One shaft, 200 a year, forms the elbow of a palletizing robot: it sits fast in the forearm, turns in the lower arm's two ears and carries a levelling triangle on its near end. From the forearm's middle plane, the forearm's Ø52 H6 bore ends at ±64 mm; 70 mm seals run from 68 to 78 on both sides, the far one on a loose 16 mm ring; two bearings of 50 mm bore begin at ±80 and are 20 long. On the near side 35 mm seals run from 104 to 126, and the triangle's two 30 mm bearings with their spacer fill 128.25 to 178.25, clamped by a washer with an M10 screw. The elbow takes 25 kN across; rods pull the triangle with 2.1 kN at 222 mm and 1.3 kN at 88 mm.

Everything goes on from the ends, so the diameters step down from a single collar. The shaft is chilled and pushed in from the near side until the Ø70 collar stops on the forearm. The Ø52.04 seat then grips, and the far journal, Ø50.02, has passed the bore freely.

Both seals of the Ø35 track go on over a thin tapered sleeve. Without it the track's edge can cut or fold their lips, above all the triangle's, which goes on lip first: the 0.5 mm chamfer begins at Ø34, and the lips want about Ø32. A chamfer down to Ø32 would eat the shoulder on which the first 30 mm bearing stands, and leave it a ring less than 1 mm wide. The sleeve is a fitting tool, 70 mm long and bored Ø30.1 to slip over the journal. It stands against the shoulder with Ø35.2 outside and tapers to Ø32 at its near end. There 21 mm of it stick out beyond the shaft, to draw it off before the triangle's bearings go on. Whoever changes a seal later needs it too.

At the elbow's far journal, 12.5 kN about 26 mm from the forearm makes 26 MPa on Ø50. The weak place is the step to Ø30 under the triangle: at worst 2.1 × 94 + 1.3 × 40 = 250 N m, or about 95 MPa. That calls for 42CrMo4. Bearings and seal tracks need hard, true surfaces, so it is turned from both ends, induction hardened clear of the thread, and ground.

The near end stops at 177.25 mm, 1 mm short of the last bearing, so the washer clamps the bearings and not the shaft.

The part in CadQuery (millimetres):

```python
"""Elbow shaft."""

import math
import cadquery as cq

DRILL_POINT = 140
PITCH = {3: 0.5, 4: 0.7, 5: 0.8, 6: 1, 8: 1.25, 10: 1.5, 12: 1.75, 16: 2}
SNUG = 0.02
BREAK = 0.5  # edges of turned pieces

PIVOT_BORE, PIVOT_WIDTH, PIVOT_CONE = 30, 17.25, 16  # 30206
ELBOW_BORE, ELBOW_WIDTH = 50, 21.75  # 30210
SHAFT_SEAL = (35, 52, 7)
LARGE_SEAL = (70, 90, 10)
CAP_THICK = 8
SPACER_LENGTH, SEAL_LEAD = 18, 2
SHAFT_SEAT = 52
SHAFT_PRESS = 0.04
PRESS_LEAD = 3
EYE_SCREW = 10
STUB_GAP = 2
STUB_INNER = 12
END_THREAD = 24
ELBOW_EYE_HALF = 64
ELBOW_SPACER_LENGTH = 16
ELBOW_FACE = 105
ELBOW_CUP = ELBOW_EYE_HALF + ELBOW_SPACER_LENGTH + ELBOW_WIDTH
TRIANGLE_HUB_FROM = ELBOW_FACE + CAP_THICK + STUB_GAP
TRIANGLE_INNER = TRIANGLE_HUB_FROM + STUB_INNER
TRIANGLE_OUTER = TRIANGLE_INNER + 2 * PIVOT_WIDTH + SPACER_LENGTH
CONE_SET_BACK = PIVOT_WIDTH - PIVOT_CONE
ELBOW_SHAFT_END = TRIANGLE_OUTER - CONE_SET_BACK - 1

JOURNAL, ELBOW_JOURNAL = (PIVOT_BORE + SNUG) / 2, (ELBOW_BORE + SNUG) / 2
SHAFT_HALF, SHAFT_SEAT_HALF = ELBOW_CUP - CONE_SET_BACK, ELBOW_EYE_HALF - PRESS_LEAD
SEAT = (SHAFT_SEAT + SHAFT_PRESS) / 2
COLLAR, COLLAR_END = LARGE_SEAL[0] / 2, ELBOW_EYE_HALF + ELBOW_SPACER_LENGTH
TRACK, TRACK_END = SHAFT_SEAL[0] / 2, TRIANGLE_INNER + CONE_SET_BACK

# The turned section (radius, z)
# The bearing's shoulder leaves the 35 mm track no room for a seal's lead, so its seals go on over a tapered fitting sleeve
ELBOW_SHAFT = [
    (0, -SHAFT_HALF),
    (ELBOW_JOURNAL - 1, -SHAFT_HALF),
    (ELBOW_JOURNAL, -SHAFT_HALF + 1),
    (ELBOW_JOURNAL, -ELBOW_EYE_HALF),
    (SEAT, -SHAFT_SEAT_HALF),
    (SEAT, ELBOW_EYE_HALF),
    # The collar stops on the eye's near face, and a lip seal runs on it
    (COLLAR - BREAK, ELBOW_EYE_HALF),
    (COLLAR, ELBOW_EYE_HALF + BREAK),
    (COLLAR, COLLAR_END - SEAL_LEAD),
    (COLLAR - SEAL_LEAD, COLLAR_END),
    (ELBOW_JOURNAL, COLLAR_END),
    (ELBOW_JOURNAL, SHAFT_HALF - 1),
    (ELBOW_JOURNAL - 1, SHAFT_HALF),
    (TRACK, SHAFT_HALF),
    (TRACK, TRACK_END - BREAK),
    (TRACK - BREAK, TRACK_END),
    (JOURNAL, TRACK_END),
    (JOURNAL, ELBOW_SHAFT_END - 1),
    (JOURNAL - 1, ELBOW_SHAFT_END),
    (0, ELBOW_SHAFT_END),
]

shaft = cq.Workplane("XZ").polyline(ELBOW_SHAFT).close().revolve(360, (0, 0, 0), (0, 1, 0))

# Tapped hole in the end: thread, tapping drill and drill point
pitch = PITCH[EYE_SCREW]
core = (EYE_SCREW - pitch) / 2
drill_depth = END_THREAD + 2.5 * pitch
point = core / math.tan(math.radians(DRILL_POINT / 2))
thread = (
    cq.Workplane("XZ", origin=(0, 0, ELBOW_SHAFT_END))
    .polyline([
        (0, 1),
        (EYE_SCREW / 2, 1),
        (EYE_SCREW / 2, -END_THREAD),
        (core, -END_THREAD),
        (core, -drill_depth),
        (0, -drill_depth - point),
    ])
    .close()
    .revolve(360, (0, 0, 0), (0, 1, 0))
)

result = shaft.cut(thread)
```
